A 600 mm wide indoor electronics cabinet needs the rear corner post that carries both its doors, 1,702 mm long, 60 a year. Measured up from its foot and in from its outer edge, M4 hinge screws sit 13 mm in, 33 mm above and below 210, 750, 1,155 and 1,540 mm, and a floor bracket's two M6 screws sit 20 mm in, at 40 and 60 mm; cross members of the same section meet it squarely at both ends, depth rails are welded to it 55 mm behind its face, and it may reach 58 mm inward before it blocks the rack panels. Three things come nearer: the doors' inner flanges, 44 mm in at the face and 53 mm in at 34 mm behind it; a trim strip, 49.6 mm in from 36 mm behind the face; and the rack upright under that strip, from 16.5 mm in and 40 mm behind the face. The lower door weighs 6 kg and the upper 5 kg, with their centres 287 mm from the hinge line, and the floor bracket can pull down with 250 N, 65 mm outside the face.

The upper door pulls its top hinge with 5 × 9.81 × 287 / 385 = 37 N, and the floor bracket pulls its upper screw with about 250 × 65 / 60 = 271 N, so stiffness and good joints matter more than strength. I fold the post from 1.5 mm steel, which welds easily to the rails.

The section has a 40 mm face, a 55 mm side and a 14 mm lip that gives the depth rails something to be welded to. On the inner edge a bevel runs 37 mm deep and 9 mm across. It stiffens the face and ends 49 mm from the outside, clear of the panels. It slopes like the doors' flanges, about 4 mm from them, and stops 0.6 mm beside the trim strip and 2.6 mm in front of the upright, so it can grow neither wider nor much deeper.

Both ends are mitred to meet the cross members, with a 3 mm nick at the outer corner that the weld fills.

A 1.5 mm sheet holds only about two turns of an M4 thread. The eight hinge holes are therefore 5.4 mm and the two bracket holes 8.7 mm, for clinch nuts. The post is drawn foot upward.

The part in CadQuery (millimetres):

```python
"""Hinge post: z = 0 at mid length, the foot at +z. HINGE_Z and ANCHOR_BOLT_Z are heights above the floor, which lies CLEARANCE below the foot."""

import math
import cadquery as cq

CLINCH = {3: (4.2, 6.3, 1.5), 4: (5.4, 7.9, 2), 5: (6.4, 8.7, 2), 6: (8.7, 11, 4)}  # shank, body, height
WIDTH = 600
HEIGHT = 1702
CLEARANCE = 100
MID_Z = CLEARANCE + HEIGHT / 2
FRAME_T = 1.5
POST_FACE, POST_DEPTH, POST_LIP = 40, 55, 14
BEVEL = (9, 37)  # across, deep
MITRE_NICK = 3  # open at the outer corner, filled by the weld
ANCHOR_X, ANCHOR_BOLT_Z = (WIDTH - POST_FACE) / 2, (140, 160)
HINGE_X = -287
HINGE_Z = {"rear door": (1255, 1640), "lower door": (310, 850)}
HINGE_FOOT_HOLES = 33
HINGE_SCREW_Z = [z + s * HINGE_FOOT_HOLES for pair in HINGE_Z.values() for z in pair for s in (-1, 1)]


def fold(points, t, length):
    """Sheet that lies to the left of the line through the points, which turns left at each bend; each bend has an inside radius of t."""
    line = [cq.Vector(*p) for p in points]
    ways = [(b - a).normalized() for a, b in zip(line, line[1:])]
    left = [cq.Vector(-w.y, w.x) for w in ways]
    other = [p + (a + b) * (t / (1 + a.dot(b))) for p, a, b in zip(line, left[:1] + left, left + left[-1:])]
    section = [(p.x, p.y) for p in line + other[::-1]]
    sheet = cq.Workplane("XY", origin=(0, 0, -length / 2)).polyline(section).close().extrude(length)
    for outer, inner in zip(line[1:-1], other[1:-1]):
        sheet = sheet.edges(cq.selectors.NearestToPointSelector(inner.toTuple())).fillet(t)
        sheet = sheet.edges(cq.selectors.NearestToPointSelector(outer.toTuple())).fillet(2 * t)
    return sheet


def pierce(body, points, d, plane="XY", depth=1000):
    """Round holes, so deep to both sides of the plane."""
    return body.cut(cq.Workplane(plane).pushPoints(points).circle(d / 2).extrude(depth, both=True))


BEVEL_PLANE = cq.Plane(origin=(POST_FACE, 0, 0), xDir=(*BEVEL, 0), normal=(BEVEL[1], -BEVEL[0], 0))
BEVEL_L = math.hypot(*BEVEL)


def frame_member(length):
    """One side of an end frame: x across its face from the outside, y into the cabinet; mitred, with all cuts square to the sheet."""
    inner, end = POST_FACE + BEVEL[0], length / 2
    bend = 2 * FRAME_T * math.tan(math.atan2(BEVEL[1], BEVEL[0]) / 2)
    knee = end - POST_FACE - bend * BEVEL[0] / BEVEL_L
    member = fold([(POST_LIP, POST_DEPTH), (0, POST_DEPTH), (0, 0), (POST_FACE, 0), (inner, BEVEL[1])], FRAME_T, length)
    flat = POST_FACE - 2 * FRAME_T
    mitre = [(-1, end + 1), (-1, end - MITRE_NICK), (MITRE_NICK, end - MITRE_NICK), (flat, end - flat), (flat, knee), (inner + 1, knee), (inner + 1, end + 1)]
    slope = [(bend, knee), (2 * BEVEL_L, end - inner - BEVEL[0]), (2 * BEVEL_L, knee)]
    for plane, outline, depth in (("XZ", mitre, POST_DEPTH), (BEVEL_PLANE, slope, 2 * FRAME_T)):
        cut = (
            cq.Workplane(plane)
            .polyline(outline).close()
            .polyline([(x, -y) for x, y in outline]).close()
            .extrude(depth, both=True)
        )
        member = member.cut(cut)
    return member


post = frame_member(HEIGHT)
post = pierce(post, [(WIDTH / 2 + HINGE_X, MID_Z - z) for z in HINGE_SCREW_Z], CLINCH[4][0], "XZ", FRAME_T)
post = pierce(post, [(WIDTH / 2 - ANCHOR_X, MID_Z - z) for z in ANCHOR_BOLT_Z], CLINCH[6][0], "XZ", FRAME_T)

result = post
```
